Spray nozzles hang below the motors of a crop drone; this piece carries one nozzle. All heights are measured down from the motor housing's underside.

A rubber sleeve, bore 15.4, reaches from 3.5 to 58.5. A fixed spigot, 16 across, fills its top down to 23.5, and our piece hangs in the rest. The sleeve must be able to bend when the nozzle hits a branch. It has two pips inside, 4.6 across and 0.9 high, on opposite sides at 46.

The nozzle clamps round a 16 mm outside over the last 18 mm, and its stop lies at 175. Its hose barb rises 12 mm up the middle. The hose is 6 mm thick; it comes from the side, and must reach the barb from inside. Nozzle and cap weigh 45 g. Chemicals, sun and knocks are daily life here. 1,200 a year.

Stock tube does nearly all of this: it fits sleeve and clamp outside and leads the hose inside. Phenolic laminate is light, doesn't corrode, and doesn't stay bent after a knock as a thin metal tube would. The tube is 16 x 1.5, so the 13 mm bore passes the 6 mm hose freely.

It is sawn to 144, from 31 down to 175. That leaves 7.5 mm of empty sleeve under the spigot, where the rubber can bend, and 27.5 mm of grip.

Two 5 mm holes, 15 below the top, catch the sleeve's pips, so the rod can't be shaken out. The pips are shorter than the wall, so they don't reach into the bore.

The hose enters through a slot of 26 x 8 in one side, from 65 to 91. It starts 6.5 below the sleeve, and its length lets the hose slant in without a kink.

The part in CadQuery (millimetres):

```python
"""Drop rod. It is built standing on its lower end: z = 0 lies 175 below the motor housing, and z points up.
ROD_Z, ROD_SLOT_Z and PIP_Z count from the housing's underside, negative downward."""

import cadquery as cq

ROD_D, ROD_WALL, ROD_Z, ROD_SLOT, ROD_SLOT_Z = 16, 1.5, (-175, -31), (26, 8), -78
PIP_Z = -46
PIP_HOLE = 5

blank = (
    cq.Workplane("XY")
    .circle(ROD_D / 2)
    .circle(ROD_D / 2 - ROD_WALL)
    .extrude(ROD_Z[1] - ROD_Z[0])
)

pip_holes = (
    cq.Workplane("XZ", origin=(0, 0, PIP_Z - ROD_Z[0]))
    .circle(PIP_HOLE / 2)
    .extrude(ROD_D, both=True)
)

slot = (
    cq.Workplane(cq.Plane(origin=(0, 0, ROD_SLOT_Z - ROD_Z[0]), xDir=(0, 0, 1), normal=(-1, 0, 0)))
    .slot2D(*ROD_SLOT)
    .extrude(ROD_D)
)

result = blank.cut(pip_holes).cut(slot)
```
